Dust must be kept out of the connection room at the back of a servo motor, where a 1.5 mm pressed aluminium cover is screwed flat against a casting by four M3 screws. The seal lies in a recess 1.4 mm deep round the room's opening: a circle of 34.5 mm radius about the shaft axis, joined to a square head 47 mm wide whose top is 36.5 mm above that axis, with 2 mm corners and 5 mm roots. The recess's outer wall runs 3.1 mm outside this edge all round; the room reaches about 100 °C, the cover comes off for service, and 10,000 seals are needed a year.

A thin pressed cover on four M3 screws can't squeeze a solid rubber ring evenly, so the seal has to be soft. I use closed-cell silicone sponge, which stands 100 °C and springs back when the cover is taken off.

The sheet is 2 mm thick in a 1.4 mm recess. The cover closes metal to metal on the casting and squeezes the sponge by 0.6 mm, or 30 %, whatever the screws' torque.

The band is 3 mm wide and follows the opening's edge, which leaves 0.1 mm to the recess's outer wall, so it drops in without stretching. Its flat, constant section suits a steel-rule die: one stroke cuts both outlines, and no joint is needed.

The model, in CadQuery:

```python
"""Cover gasket."""

import math

import cadquery as cq

CAVITY = (34.5, 23.5, 36.5)
GASKET_T = 2
GASKET_W = 3


def keyhole(radius, half, top, grow=0):
    """A round opening about the shaft axis, with a square head toward +Y, grown evenly all round."""
    r, x, y = radius + grow, half + grow, top + grow
    neck = math.sqrt(r**2 - x**2)  # where the head's sides meet the circle
    return (
        cq.Workplane("XY")
        .moveTo(-x, neck)
        .threePointArc((0, -r), (x, neck))
        .lineTo(x, y)
        .lineTo(-x, y)
        .close()
        .extrude(GASKET_T)
        .edges("|Z").edges(">Y").fillet(2 + grow)
        .edges("|Z").edges("<Y").fillet(5 - grow)
    )


result = keyhole(*CAVITY, GASKET_W).cut(keyhole(*CAVITY))
```
